We need the end wall at the −x end of a sheet-metal frame that holds two guide rods. x is measured from the frame's middle, y down from the top plate's upper face, z forward.

Rods end here at (y, z) = (16.5, 91.5) and (132, 65.5). Their holders have a 10.38 mm round body and three lugs, 120° apart, 2.8 mm wide at the body and 2.1 mm at the tip, reaching 7.5 mm from the centre; they enter from outside and lock by a 60° turn behind 1.21 mm of metal. In a collision each rod pushes up to 85 N fore and aft, and the upper one 45 N upward as well.

Neighbours' 5 mm rivet holes: top plate (x, z) = (−140, 81.5), (−140, 95); rear wall, back face z = 45, (x, y) = (−146.5, 68), (−146.5, 140); floor, underside y = 160.2, (x, z) = (−146.5, 80). The rear wall stops at y = 53 here. A host M4 screw passes at (−129.5, 89.5). An M3 screw enters a front cover at (y, z) = (139, 101.5). Outer face: x = −155. Solvent drips; 4,000 a year.

This wall ties top plate, rear wall and floor together and locates both rods, so every hole that matters should come from one cut. It is a 1.21 mm stainless 304 blank, laser cut, then folded on the brake.

Three flanges turn inward: a tab over the top plate, a rear flange behind the wall and a foot under the floor. Each laps the outside of its neighbour, so the rivets go in from outside. Above y = 53, where there is no rear wall to meet, the plate begins at z = 77.

Each rod gets a 10.5 mm round, 0.12 mm over the holder's body, with three slots out to 7.7 mm for the lugs. The upper rod's worst push, √(85² + 45²) = 96 N, points between two slots and bears on the edge left there, 6.8 × 1.21 mm, or 11.7 MPa, which is little for steel. The top tab has a 4.5 mm hole for the host's screw. Tumbling breaks the cut edges.

CAD program (FreeCAD, mm):

```python
"""Far end plate."""

import math
import FreeCAD as App
import Part
from FreeCAD import Vector

SHEET = 1.21
BEND = 1.6
KNEE = BEND + SHEET  # outside radius of a bend
M3_CLEAR = 3.4
RIVET_D = 5
HALF = 155  # outer faces of the end plates
INSIDE = HALF - SHEET
REAR, FRONT, FLOOR = 45, 110, 159  # rear wall's back, front edge, floor's inside
UNDER = FLOOR + SHEET
STEP_Y, STEP_Z = 53, 77  # the end plates are narrow above and behind this corner
FLANGE_SCREW = (139, 101.5)  # y, z
END_HOLE = (16.5, 103)
RIVETS = ((143, 81.5), (-140, 81.5), (-140, 95))  # x, z
MOUNTS = ((130.5, 86.5), (-129.5, 89.5))  # M4 into the host
END_RIVET_X, END_RIVETS_Y, END_RIVET_Z = 146.5, (68, 140), 80
UPPER_ROD, LOWER_ROD = (16.5, 91.5), (132, 65.5)  # y, z
HOLDER_D = 10.4
HOLDER_LUG_R = 7.5
HOLDER_CORNERS = (180, 300, 60)
HOLDER_PLAY = 0.05


def at_x(x):
    """A placement across x: it takes a profile to y and z, and extrudes toward +x."""
    return App.Placement(Vector(x, 0, 0), App.Rotation(Vector(1, 1, 1), 120))


def at_y(y):
    """A placement across y: it takes a profile to x and z, and extrudes toward -y."""
    return App.Placement(Vector(0, y, 0), App.Rotation(Vector(1, 0, 0), 90))


def at_z(z):
    return App.Placement(Vector(0, 0, z), App.Rotation())


def discs(places, d):
    return [Part.Face(Part.Wire(Part.makeCircle(d / 2, Vector(x, y, 0)))) for x, y in places]


def outline(*corners):
    """A polygon; a corner with a third number is rounded by it."""
    points = [Vector(c[0], c[1], 0) for c in corners]
    path = []
    for i, c in enumerate(corners):
        p = points[i]
        if len(c) > 2:
            r = c[2]
            a = (points[i - 1] - p).normalize()
            b = (points[(i + 1) % len(points)] - p).normalize()
            half = a.getAngle(b) / 2
            reach = r / math.tan(half)
            middle = p + (a + b).normalize() * (r / math.sin(half) - r)
            path.append((p + a * reach, middle, p + b * reach))
        else:
            path.append((p,))
    edges = []
    for i, corner in enumerate(path):
        edges.append(Part.LineSegment(path[i - 1][-1], corner[0]).toShape())
        if len(corner) > 1:
            edges.append(Part.Arc(*corner).toShape())
    return Part.Face(Part.Wire(edges))


def spokes(angles, *corners):
    """One outline, drawn on +x, turned to each of the angles."""
    return [outline(*corners).rotated(Vector(0, 0, 0), Z, angle) for angle in angles]


def keyhole(y, z):
    # the circle's seam is turned into a lug
    circle = discs([(0, 0)], HOLDER_D + 2 * HOLDER_PLAY)[0].rotated(Vector(0, 0, 0), Z, HOLDER_CORNERS[0])
    lugs = spokes(HOLDER_CORNERS, (4, -1.9), (HOLDER_LUG_R + 0.2, -1.25, 0.4), (HOLDER_LUG_R + 0.2, 1.25, 0.4), (4, 1.9))
    return [face.translated(Vector(y, z, 0)) for face in [circle, *lugs]]


def sheet(placement, face, holes):
    """A flat piece of sheet with its holes."""
    body = face.extrude(Z * SHEET).cut([hole.extrude(Z * SHEET) for hole in holes])
    return body.transformed(placement.toMatrix())


def fold(start, end, one, other, t=SHEET, inside=BEND):
    """A right-angle bend along an outer corner; its legs leave that corner along one and other."""
    start, end = Vector(*start), Vector(*end)
    centre = start + (one + other) * (inside + t)
    middle = (one + other).normalize()
    ends = [(centre - one * r, centre - other * r) for r in (inside, inside + t)]
    arcs = [Part.Arc(a, centre - middle * r, b).toShape() for (a, b), r in zip(ends, (inside, inside + t))]
    lines = [Part.LineSegment(ends[0][k], ends[1][k]).toShape() for k in (0, 1)]
    section = Part.Face(Part.Wire([arcs[0], lines[1], arcs[1], lines[0]]))
    return section.extrude(end - start)


X, Y, Z = Vector(1, 0, 0), Vector(0, 1, 0), Vector(0, 0, 1)
side = -1
tab = [(149, FRONT), (143, FRONT - 7, 1), (119, FRONT - 7, 1), (119, STEP_Z, 1)]
tab_front = FRONT

back, foot, lap = REAR - SHEET, UNDER + SHEET, HALF - 14

web = sheet(
    at_x(INSIDE),
    outline((KNEE - SHEET, STEP_Z), (STEP_Y, STEP_Z, 1), (STEP_Y, back + KNEE), (foot - KNEE, back + KNEE), (foot - KNEE, FRONT), (KNEE - SHEET, FRONT)),
    keyhole(*UPPER_ROD) + keyhole(*LOWER_ROD)  # keyholes of the rod holders
    + discs([FLANGE_SCREW], M3_CLEAR)
    + discs([END_HOLE], 3),
)
pieces = [
    fold((HALF, -SHEET, STEP_Z), (HALF, -SHEET, tab_front), -X, Y),
    sheet(
        at_y(0),
        outline((HALF - KNEE, STEP_Z), (HALF - KNEE, tab_front), *tab),
        discs([(abs(x), z) for x, z in RIVETS if x * side > 0], RIVET_D)
        + discs([(abs(x), z) for x, z in MOUNTS if x * side > 0], 4.5),
    ),
    fold((HALF, STEP_Y, back), (HALF, FLOOR - 9, back), -X, Z),
    sheet(
        at_z(back),
        outline((HALF - KNEE, STEP_Y), (HALF - KNEE, FLOOR - 9), (lap, FLOOR - 9, 2), (lap, STEP_Y, 2)),
        discs([(END_RIVET_X, y) for y in END_RIVETS_Y], RIVET_D),
    ),
    fold((HALF, foot, REAR + 6), (HALF, foot, FRONT), -X, -Y),
    sheet(
        at_y(foot),
        outline((HALF - KNEE, REAR + 6), (HALF - KNEE, FRONT), (lap, FRONT, 2), (lap, REAR + 6, 2)),
        discs([(END_RIVET_X, END_RIVET_Z)], RIVET_D),
    ),
]
plate = web.multiFuse(pieces).removeSplitter()
if side < 0:
    plate = plate.mirror(Vector(0, 0, 0), X)

result = plate
Part.show(result)
```
